- Rear end of a motor's air duct. It carries the fan, lets its air in and keeps fingers out (ISO 13857).
- Datum: the duct's rear edge and the shaft axis.
- Duct outside: 162 wide, bottom at y −78, lower bevels 20, upper bevels 22.5; a lid on top ends at y 76. Inside width 159.
- Duct's side holes: 4.5 mm at y 0, 7.5 mm in front of the edge, for M4 screws from outside.
- Fan: 120 square, fixing holes 105 square, air ring from 54 to 115.6 mm across. It sits against the plate, blades 1.5 mm from its face. Flow up to 185 m³/h, mass 0.3 kg.
- 2,000 a year.

Slots up to 4 mm wide need 2 mm of distance to the danger. With 1.5 mm sheet the blades are at least 3 mm behind the slots' mouths, so 4 mm slots are safe and no deeper cage is needed.

Six rings of slots, 5.6 mm apart and crossed by eight spokes 4.5 wide, cover the fan's air ring. They open about 53 cm² of its 82. At full flow the air passes at some 10 m/s.

So many slots suit a laser, and DC01 bends well. The face follows the duct's outline and rises to y 76 to cover the lid's edge. Two tabs, 28 mm wide, bend forward into the duct with 0.3 mm of play a side. Each has a 5.4 mm hole for an M4 clinch nut, so the side screws need no spanner inside. Relief slots beside the tabs keep the bends from tearing. The plate is powder-coated.

CAD program (FreeCAD, mm):

```python
"""Guard plate."""

import math
import FreeCAD as App
import Part
from FreeCAD import Vector

CLEAR = {3: 3.4, 4: 4.5, 5: 5.5, 6: 6.6}
PLATE_T, BEND_R = 1.5, 1.5
GUARD_AT = 337.5
SHROUD_W, SHROUD_BOTTOM, SHROUD_TOP, LOWER_BEVEL, UPPER_BEVEL = 162, 78, 74.5, 20, 22.5
TOP_PLATE_R = 2
GUARD_SCREW_AT, GUARD_TAB_W, GUARD_TAB_L, GUARD_RELIEF, GUARD_PLAY = 330, 28, 16, 2, 0.3
GUARD_RINGS, GUARD_FIRST_R, GUARD_PITCH, GUARD_SLOT, GUARD_SPOKES, GUARD_SPOKE = 6, 28, 5.6, 4, 8, 4.5
CLINCH_HOLE = 5.4
FAN_P = 105

ORIGIN, Z_AXIS = Vector(0, 0, 0), Vector(0, 0, 1)


def line(a, b):
    return Part.LineSegment(a, b).toShape()


def arc(a, b, c):
    return Part.Arc(a, b, c).toShape()


def rounded_outline(corners, radius, thickness=PLATE_T):
    """A flat plate from (x, y) corners, all rounded with one radius."""
    points = [Vector(x, y, 0) for x, y in corners]
    plate = Part.Face(Part.makePolygon(points + points[:1])).extrude(Vector(0, 0, thickness))
    upright = [e for e in plate.Edges if abs(e.CenterOfMass.z - thickness / 2) < 1e-6]
    return plate.makeFillet(radius, upright)


def arc_slot(r, start, end, width):
    """A slot through the plate along an arc around the origin, with round ends. Angles in radians."""
    def polar(radius, angle):
        return Vector(radius * math.cos(angle), radius * math.sin(angle), 0)

    h = width / 2
    middle = (start + end) / 2
    start_tip = polar(r, start) - polar(h, start + math.pi / 2)
    end_tip = polar(r, end) + polar(h, end + math.pi / 2)
    wire = Part.Wire([
        arc(polar(r + h, start), polar(r + h, middle), polar(r + h, end)),
        arc(polar(r + h, end), end_tip, polar(r - h, end)),
        arc(polar(r - h, end), polar(r - h, middle), polar(r - h, start)),
        arc(polar(r - h, start), start_tip, polar(r + h, start)),
    ])
    return Part.Face(wire).extrude(Vector(0, 0, PLATE_T))


SIDE = SHROUD_W / 2
SHROUD_HALF = [(SIDE - LOWER_BEVEL, -SHROUD_BOTTOM), (SIDE, LOWER_BEVEL - SHROUD_BOTTOM), (SIDE, SHROUD_TOP - UPPER_BEVEL)]
FAN_SCREWS = [(x * FAN_P / 2, y * FAN_P / 2) for x in (1, -1) for y in (1, -1)]
GUARD_TAB_X = SIDE - PLATE_T - GUARD_PLAY
BEND_X = GUARD_TAB_X - PLATE_T - BEND_R  # where the tab begins to bend


def tab_notch():
    """The cutout around a tab, with a round-ended relief on each side of the bend."""
    r = GUARD_RELIEF / 2
    inner = GUARD_TAB_W / 2
    outer = inner + GUARD_RELIEF
    x0, x1 = BEND_X - r, BEND_X + GUARD_TAB_L
    wire = Part.Wire([
        line(Vector(x1, -outer, 0), Vector(x0, -outer, 0)),
        arc(Vector(x0, -outer, 0), Vector(x0 - r, -inner - r, 0), Vector(x0, -inner, 0)),
        line(Vector(x0, -inner, 0), Vector(BEND_X, -inner, 0)),
        line(Vector(BEND_X, -inner, 0), Vector(BEND_X, inner, 0)),
        line(Vector(BEND_X, inner, 0), Vector(x0, inner, 0)),
        arc(Vector(x0, inner, 0), Vector(x0 - r, inner + r, 0), Vector(x0, outer, 0)),
        line(Vector(x0, outer, 0), Vector(x1, outer, 0)),
        line(Vector(x1, outer, 0), Vector(x1, -outer, 0)),
    ])
    return Part.Face(wire).extrude(Vector(0, 0, PLATE_T))


def guard_face():
    """The guard plate's flat part, up to where its two tabs begin to bend."""
    half = [*SHROUD_HALF, (SIDE - UPPER_BEVEL - PLATE_T, SHROUD_TOP + PLATE_T)]
    plate = rounded_outline([(-x, y) for x, y in reversed(half)] + half, BEND_R + PLATE_T)
    notch = tab_notch()
    cuts = [notch, notch.rotated(ORIGIN, Z_AXIS, 180)]
    for k in range(GUARD_RINGS):  # air inlet: slots of 4, with the blades 3 behind their mouths (ISO 13857)
        r = GUARD_FIRST_R + k * GUARD_PITCH
        spare = (GUARD_SPOKE + GUARD_SLOT) / 2 / r
        slot = arc_slot(r, spare, 2 * math.pi / GUARD_SPOKES - spare, GUARD_SLOT)
        cuts += [slot.rotated(ORIGIN, Z_AXIS, i * 360 / GUARD_SPOKES) for i in range(GUARD_SPOKES)]
    for x, y in FAN_SCREWS:
        cuts.append(Part.makeCylinder(CLEAR[4] / 2, PLATE_T, Vector(x, y, 0)))
    return plate.cut(cuts)


def guard_tab():
    """One bent tab with its clinch hole, on the +x side."""
    y = -GUARD_TAB_W / 2
    bottom = PLATE_T - GUARD_TAB_L
    outer_r = BEND_R + PLATE_T
    c = math.sqrt(0.5)
    inside = GUARD_TAB_X - PLATE_T
    section = Part.Wire([
        line(Vector(GUARD_TAB_X, y, bottom), Vector(GUARD_TAB_X, y, -BEND_R)),
        arc(Vector(GUARD_TAB_X, y, -BEND_R), Vector(BEND_X + outer_r * c, y, -BEND_R + outer_r * c), Vector(BEND_X, y, PLATE_T)),
        line(Vector(BEND_X, y, PLATE_T), Vector(BEND_X, y, 0)),
        arc(Vector(BEND_X, y, 0), Vector(BEND_X + BEND_R * c, y, -BEND_R + BEND_R * c), Vector(inside, y, -BEND_R)),
        line(Vector(inside, y, -BEND_R), Vector(inside, y, bottom)),
        line(Vector(inside, y, bottom), Vector(GUARD_TAB_X, y, bottom)),
    ])
    tab = Part.Face(section).extrude(Vector(0, GUARD_TAB_W, 0))
    corners = [e for e in tab.Edges
               if abs(e.CenterOfMass.z - bottom) < 1e-6 and abs(abs(e.CenterOfMass.y) - GUARD_TAB_W / 2) < 1e-6]
    tab = tab.makeFillet(TOP_PLATE_R, corners)
    hole = Part.makeCylinder(CLINCH_HOLE / 2, 3 * PLATE_T,
                             Vector(GUARD_TAB_X - 2 * PLATE_T, 0, GUARD_SCREW_AT - GUARD_AT), Vector(1, 0, 0))
    return tab.cut(hole)


tab = guard_tab()
guard = guard_face().multiFuse([tab, tab.rotated(ORIGIN, Z_AXIS, 180)]).removeSplitter()

result = guard
Part.show(result)
```
